Three fork sensors on a linear slide each need a bracket that the customer can set anywhere along the travel. That makes 900 brackets a year.

- Datum: the slide's flat side, y 0, outward positive; z 0 on the middle of its T-slot. M3 screws into loose nuts in that slot hold the bracket.
- Sensor: stands with its foot at z −14, held by two M3 screws 7 mm apart, at y 5.5 and 12.5. It is 13.6 wide across and 25.5 long, and its foot allows 0.3 N m on the screws.
- The sensor should fit at either end of the bracket or near its middle, since end positions leave little room.
- Below are the heads of mounting screws, tops at z −16, which the bracket must pass over.
- The carriage runs above, its underside at z 6.
- Nothing beyond y 21.

Between the sensor's foot at z −14 and the screw heads at −16 there are only 2 mm. A 1.5 mm sheet fits there and leaves 0.5, so the bracket is a simple angle: a shelf under the sensor and an upright against the slide. Steel DC01 bends well at an inside radius of 0.8 and is stiff enough for a sensor of a few grams.

Nuts under the shelf would foul the screw heads, so the shelf itself is tapped. It gives three M3 threads, enough for 0.3 N m. The holes are drilled and tapped after bending, because one row lies close to the bend. Four pairs, at x ±22.5 and ±3, let the sensor stand at either end or near the middle, facing either way.

The plate is 53 long, with two 3.4 holes 45 apart for the slot screws, so it can't tilt. Its shelf reaches y 16.5, and its top edge at z 4 stays 2 under the carriage. Zinc plating protects it.

The model, in FreeCAD:

```python
"""Sensor plate. The shelf's top lies on z = 0, which is z -14 in the brief; the slide's flat side is y = 0, but outward is -y here."""

import FreeCAD as App
import Part
from FreeCAD import Vector

CLEARANCE = {3: 3.4, 4: 4.5, 5: 5.5}
BAND_W = 57
T_SLOT_Z = 58
BRACKET_L, BRACKET_T, BRACKET_R, BRACKET_Z, BRACKET_TOP, BRACKET_Y = 53, 1.5, 0.8, 44, 62, 45  # the shelf clears the mounting screws' heads by 0.5
BRACKET_HOLE_X, SPARE_HOLE_X, SHEET_CORNER_R = 22.5, 3, 1
BEAM_Y, SENSOR_HOLE_Y = 37.5, 3.5  # the sensor's plastic foot takes 0.3 N m on its screws, 500 N on the shelf's three threads
YN = Vector(0, -1, 0)
ZN = Vector(0, 0, -1)


def edges_at(shape, places):
    """The edges whose middles lie at the places."""
    return [e for e in shape.Edges if any(e.CenterOfMass.distanceToPoint(Vector(*p)) < 1e-4 for p in places)]


def bore(places, way, d, depth):
    """Cutters for flat-bottomed holes that go in along way."""
    return [Part.makeCylinder(d / 2, depth, Vector(*at), way) for at in places]


def bracket_holes():
    """Four pairs of M3 holes in the shelf, so that the sensor goes at either end or in the middle; the plate's back lies on y = 0."""
    return [(sx * x, BAND_W / 2 - BEAM_Y + sy * SENSOR_HOLE_Y) for x in (BRACKET_HOLE_X, SPARE_HOLE_X) for sx in (-1, 1) for sy in (-1, 1)]


t, reach, high = BRACKET_T, BAND_W / 2 - BRACKET_Y, BRACKET_TOP - BRACKET_Z
corners = [(reach, -t), (0, -t), (0, high), (-t, high), (-t, 0), (reach, 0), (reach, -t)]
profile = Part.Face(Part.makePolygon([Vector(-BRACKET_L / 2, y, z) for y, z in corners]))
plate = profile.extrude(Vector(BRACKET_L, 0, 0))

# the bend, inside and outside
plate = plate.makeFillet(BRACKET_R, edges_at(plate, [(0, -t, 0)]))
plate = plate.makeFillet(BRACKET_R + t, edges_at(plate, [(0, 0, -t)]))

# the sheet's free corners
ends = [(s * BRACKET_L / 2, y, z) for s in (-1, 1) for y, z in ((reach, -t / 2), (-t / 2, high))]
plate = plate.makeFillet(SHEET_CORNER_R, edges_at(plate, ends))

holes = bore([(s * BRACKET_HOLE_X, 0, T_SLOT_Z - BRACKET_Z) for s in (-1, 1)], YN, CLEARANCE[3], t)
holes += bore([(x, y, 0) for x, y in bracket_holes()], ZN, 3, t)

result = plate.cut(holes)
Part.show(result)
```
